This is the front skin of a round litter box, with the opening for the cat, 30,000 a year. From the dome's centre, the outer form is a 300 radius, and below centre an arc of 480; side covers begin at ±226, a step's top is 129.5 down, and a hatch begins at the crown 28.5 rearward, with an edge that leans 2° forward on its way down, its 20 mm wide bolt reaching forward to 23 with its top 292.6 up. On axes tilted so that the entrance looks 10° upward, a trim ring 272 across, bore 242, seats 266 out, with a gate mark at the bottom of its seated rim, six bosses for 2.9 mm screws on a 257 circle and a light guide slotted 5 x 5.6 at 150° on that circle; a plug 9.8 x 4.5 passes at its top, a door of radius 288 swings behind, and frame lugs with faces at ±222.5 have holes for 3.5 mm screws at 95 down, 152 out and at 178 up, 42 out.

A visible, wipeable skin with this many seats is moulded in ABS, 3.5 mm thick. The mould opens along the entrance axis, so that the ring's recess and screw holes come straight out; slides form the rest.

The recess is 274 across for the 272 ring. Its floor is only 2.5 thick because the door passes behind: the inner edge lies √(263.5² + 124²) = 291 from the centre, 3 mm outside the door. Six 3.3 mm holes take the ring's screws from behind.

A 4.2 mm peg enters the light guide's slot and fixes its angle. A 12.5 x 5.5 slot passes the plug.

The shell ends at ±225.5 and 129 down, which leaves 0.5 mm gaps to the covers and the step. Two ears a side, 3 mm thick, lie on the frame lugs, where the side covers hide their screws.

At the crown two short ribs stand just above the hatch's bolt and bear on it if the hatch is lifted.

The model, in build123d:

```python
"""Front shell, from the dome's centre, on the entrance's axes: X across, Y up and Z out of the entrance, 10 degrees above level.

The outer form, the foot and the hatch's joint are drawn level, with Y rearward and Z up, and then turned onto these axes.
"""

import functools
import math
from build123d import *

CUT = Mode.SUBTRACT
KEEP = Mode.INTERSECT
FAR = 400  # beyond every piece
DRAFT = 0.6
WALL = 3.5  # outer shells, base and step
INNER_WALL = 3  # frames
DOME_R = 300
BELLY_R = 480  # the outline's radius below the equator
SEAM_X = 225.5
TILT = 10  # the entrance looks upward
SHELL_FOOT = -129
CROWN_JOINT = (28, 298, 2)  # y, z and lean of the joint between shell and hatch
CLEAR = {2.2: 2.5, 2.9: 3.3, 3.5: 3.9}
RING_OD = 272
RING_ID = 242
RING_FACE = 278
RING_SEAT, RING_SEAT_T, RING_SCREWS = 266, 2.5, 6
RING_MID = (RING_OD + RING_ID) / 4
GUIDE_PEG_D = 4.2
GUIDE_PEG_TOP = 273.5
GUIDE_PEG_ANGLE = 150
RING_LEAD_SLOT = (12.5, 5.5)  # passes a JST PH plug of 4 ways, 9.8 x 4.5
EARS = [(-95, 152, -106, -84), (178, 42, 170, 200)]  # screw's y and z, and the ear's edges
FRAME_X = SEAM_X - INNER_WALL
FLOOR_Z = -282
BOLT_TOP = 292.6
ENTRANCE = Rot(90 - TILT, 0, 0)
RIGHT = Plane.YZ


def sin(a):
    return math.sin(math.radians(a))


def cos(a):
    return math.cos(math.radians(a))


def tan(a):
    return math.tan(math.radians(a))


def around(r, angle):
    return r * cos(angle), r * sin(angle)


RING_SCREWS_AT = [around(RING_MID, 360 * k / RING_SCREWS) for k in range(RING_SCREWS)]
GUIDE_PEG_AT = around(RING_MID, GUIDE_PEG_ANGLE)


def block(x0=-FAR, x1=FAR, y0=-FAR, y1=FAR, z0=-FAR, z1=FAR):
    return Solid.make_box(x1 - x0, y1 - y0, z1 - z0, Plane((x0, y0, z0)))


def polygon(points):
    return Face(Wire.make_polygon([Vector(*p) for p in points]))


def tapered(face, root, tip, draft=DRAFT):
    """A flat face drawn from height root to height tip, narrowing on the way."""
    face = Pos(0, 0, root) * face
    way = Vector(0, 0, tip - root)
    face = face if face.normal_at().dot(way) > 0 else -face
    return Solid.extrude_taper(face, way, draft) if draft else Solid.extrude(face, way)


def wedge(x0, x1, y0, y1, root, tip, draft=DRAFT):
    """A drafted block with these sizes at its tip."""
    g = abs(tip - root) * tan(draft)
    return tapered(polygon([(x0 - g, y0 - g), (x1 + g, y0 - g), (x1 + g, y1 + g), (x0 - g, y1 + g)]), root, tip, draft)


def across(points, x0=-FAR, x1=FAR):
    """An outline in y and z, drawn along X."""
    return Solid.extrude(polygon([(x0, y, z) for y, z in points]), (x1 - x0, 0, 0))


def cone(place, root, tip, d, draft=DRAFT):
    """A round post, d across at its tip."""
    plane = Plane((*place, root), x_dir=(1, 0, 0), z_dir=(0, 0, tip - root))
    high = abs(tip - root)
    return Solid.make_cone(d / 2 + high * tan(draft), d / 2, high, plane) if draft else Solid.make_cylinder(d / 2, high, plane)


def bosses(places, root, tip, d, draft=DRAFT):
    add([cone(p, root, tip, d, draft) for p in places])


def holes(places, mouth, floor, d, draft=0):
    add([cone(p, mouth, floor, d, draft) for p in places], mode=CUT)


def both_sides(solid):
    """A solid drawn on the right side's plane, and its twin on the left."""
    right = RIGHT.location * solid
    return [right, right.mirror(Plane.YZ)]


def ball(r, seam=(0, 0, -1)):
    return Solid.make_sphere(r, Plane((0, 0, 0), x_dir=seam, z_dir=(1, 0, 0)))


@functools.cache
def egg(inset=0.0, seam=90):
    """The outer form: a half sphere on a fuller belly."""
    r, belly, foot = DOME_R - inset, BELLY_R - inset, FLOOR_Z
    low = [Vector(DOME_R - BELLY_R + math.sqrt(belly**2 - z**2), 0, z) for z in (foot / 2, foot)]
    edges = [Edge.make_three_point_arc((0, 0, r), (r * cos(45), 0, r * sin(45)), (r, 0, 0)), Edge.make_three_point_arc((r, 0, 0), *low), Edge.make_line(low[1], (0, 0, foot)), Edge.make_line((0, 0, foot), (0, 0, r))]
    return Solid.revolve(Face(Wire(edges)).rotate(Axis.Z, seam), 360, Axis.Z)


@functools.cache
def brow(inset=0.0):
    """The same form for the front shell, whose dome is turned about the X axis."""
    return (ball(DOME_R - inset) & block(z0=0)) + (egg(inset) & block(z1=0))


def behind_crown(gap=0.0):
    y, z, lean = CROWN_JOINT
    return across([(y + gap + (h - z) * tan(lean), h) for h in (-2 * FAR, 2 * FAR)] + [(2 * FAR, 2 * FAR), (2 * FAR, -2 * FAR)])


def ears(gap=0.0):
    """The front shell's right ears, on the entrance's axes."""
    return [wedge(FRAME_X, SEAM_X + 8, y0 - gap, y1 + gap, z + 70, z - 9) for _, z, y0, y1 in EARS]


def ear_pins(reach=SEAM_X + 1):
    return [pin for y, z, *_ in EARS for pin in both_sides(cone((y, z), reach, FRAME_X - 0.5, CLEAR[3.5], 0))]


inward = ENTRANCE.inverse()
with BuildPart() as shell:
    add([e for ear in ears() for e in (ear, ear.mirror(Plane.YZ))])
    add([wedge(x - 1, x + 1, BOLT_TOP + 0.6, DOME_R + 5, 60, 15) for x in (-6, 6)])  # strikes for the hatch's bolt
    add(cone((0, 0), RING_FACE, RING_SEAT - RING_SEAT_T, RING_OD + 8, 1))
    add(inward * brow(WALL / 2), mode=KEEP)
    add(inward * (brow() - brow(WALL)))
    add(inward * block(-SEAM_X, SEAM_X, z0=SHELL_FOOT), mode=KEEP)
    add(inward * behind_crown(), mode=CUT)
    holes([(0, 0)], DOME_R + 10, RING_SEAT, RING_OD + 2, 1)  # the ring's seat
    add(block(-4, 4, -RING_OD / 2 - 0.6, 3 - RING_OD / 2, RING_SEAT - 0.4), mode=CUT)  # clears the ring's gate mark
    holes([(0, 0)], RING_SEAT + 1, RING_SEAT - 20, RING_ID + 6)
    holes(RING_SCREWS_AT, RING_SEAT + 1, RING_SEAT - 10, CLEAR[2.9])
    with BuildSketch(Plane.XY.offset(RING_SEAT)), Locations((0, RING_MID + 0.5)):  # the ring board's lead
        RectangleRounded(*RING_LEAD_SLOT, 1)
    extrude(amount=-10, taper=DRAFT, mode=CUT)
    bosses([GUIDE_PEG_AT], RING_SEAT, GUIDE_PEG_TOP, GUIDE_PEG_D)  # clocks the light guide
    add(ear_pins(), mode=CUT)

result = shell.part
```
